A thumb presses this key to start each stroke of an electronic pipette, thousands of times a month, with about 3 N. It works in a 29.6 x 9.6 mm opening in a panel 1.4 mm thick; measured rearward from the panel's inner face at the opening's centre, a tactile switch has its top at 5.3 mm and clicks after 0.25 mm, behind a 4.6 mm hole in a wall at 4.1 mm, and two upright foam strips, 3 mm wide at x = ±4.2, have their free faces at 0.1 mm and should be squeezed by about 1 mm to hold the key forward. The key must not fall out to the front, must not touch the switch at rest, and is wiped with 70% ethanol; 3,000 a year.

I mould the key in PC as a hollow cap with 1.1 mm walls, 29.2 x 9.2 mm, which leaves 0.2 mm all round in the opening. The face is slightly crowned, with bevelled ends, and stands proud of the panel so that the thumb finds it.

Four tab ends, two above and two below, reach 1.0 mm behind the panel's edge and stop the key from coming out. They are 1.1 mm thick, so the key's rear rim lies 1.1 mm behind the panel. That squeezes the foam by 1.0 mm and keeps the tabs against the panel.

A 2.4 mm peg in the middle passes through the wall's hole and ends 0.3 mm short of the switch. The foam can settle a little before the key rests on the switch. Full travel is 0.3 + 0.25 = 0.55 mm.

The part in CadQuery (millimetres):

```python
"""Run key. The opening's centre is at x = z = 0, the panel's inner face at y = -21.6, and y grows toward the rear."""

import math
import cadquery as cq

SIDES = (-1, 1)
WALL = 1.4
DRAFT = 1
RIB_DRAFT = 0.6
PLINTH_Y = -23
KEY_Y, KEY_CROWN, KEY_WALL, KEY_BEVEL, KEY_END = -24.6, 0.5, 1.1, 2, 1.3
RUN_KEY = (29.2, 9.2)
KEY_GAP = 0.3
BOARD_Y = -6.8
SWITCH_H = 9.5
SWITCH_X = 8
SWITCH_TOP_Y = BOARD_Y - SWITCH_H
KEY_BACK = PLINTH_Y + WALL + KEY_WALL


def lean(length, angle=RIB_DRAFT):
    return abs(length) * math.tan(math.radians(angle))


def at_y(y):
    """A workplane with x to the right and z up; it extrudes toward the front."""
    return cq.Workplane("XZ", origin=(0, y, 0))


def peg(d, tip, root):
    """A drafted boss along y, d across at the tip."""
    length = tip - root
    return cq.Workplane(
        obj=cq.Solid.makeCone(d / 2, d / 2 + lean(length), length, cq.Vector(0, tip, 0), cq.Vector(0, -1, 0))
    )


def key_cap(width, height, radius, back, inset=0):
    """A crowned cap with bevelled ends, whose face looks to the front."""
    end, face = width / 2 - inset, KEY_Y + inset
    outline = cq.Sketch().rect(width - 2 * inset, height - 2 * inset).vertices().fillet(radius)
    profile = (
        cq.Workplane("XY")
        .moveTo(KEY_BEVEL - end, face + KEY_CROWN)
        .threePointArc((0, face), (end - KEY_BEVEL, face + KEY_CROWN))
        .lineTo(end, face + KEY_END)
        .lineTo(end + 1, back + 1)
        .lineTo(-end - 1, back + 1)
        .lineTo(-end, face + KEY_END)
        .close()
        .extrude(height, both=True)
    )
    cap = at_y(back).placeSketch(outline).extrude(back - KEY_Y + 1, taper=DRAFT).intersect(profile)
    if not inset:
        cap = cap.edges().filter(lambda e: e.BoundingBox().ymax < PLINTH_Y).fillet(0.35)
    return cap


# tabs behind the panel
tabs = (
    at_y(KEY_BACK)
    .pushPoints([(s * SWITCH_X, 0) for s in SIDES])
    .rect(4, RUN_KEY[1] + 2 * 1.2)
    .extrude(KEY_WALL, taper=RIB_DRAFT)
)

result = (
    key_cap(*RUN_KEY, 1, KEY_BACK)
    .union(tabs)
    .cut(key_cap(*RUN_KEY, 0.5, KEY_BACK, KEY_WALL))
    .union(peg(2.4, SWITCH_TOP_Y - KEY_GAP, KEY_Y + 0.6))
)
```
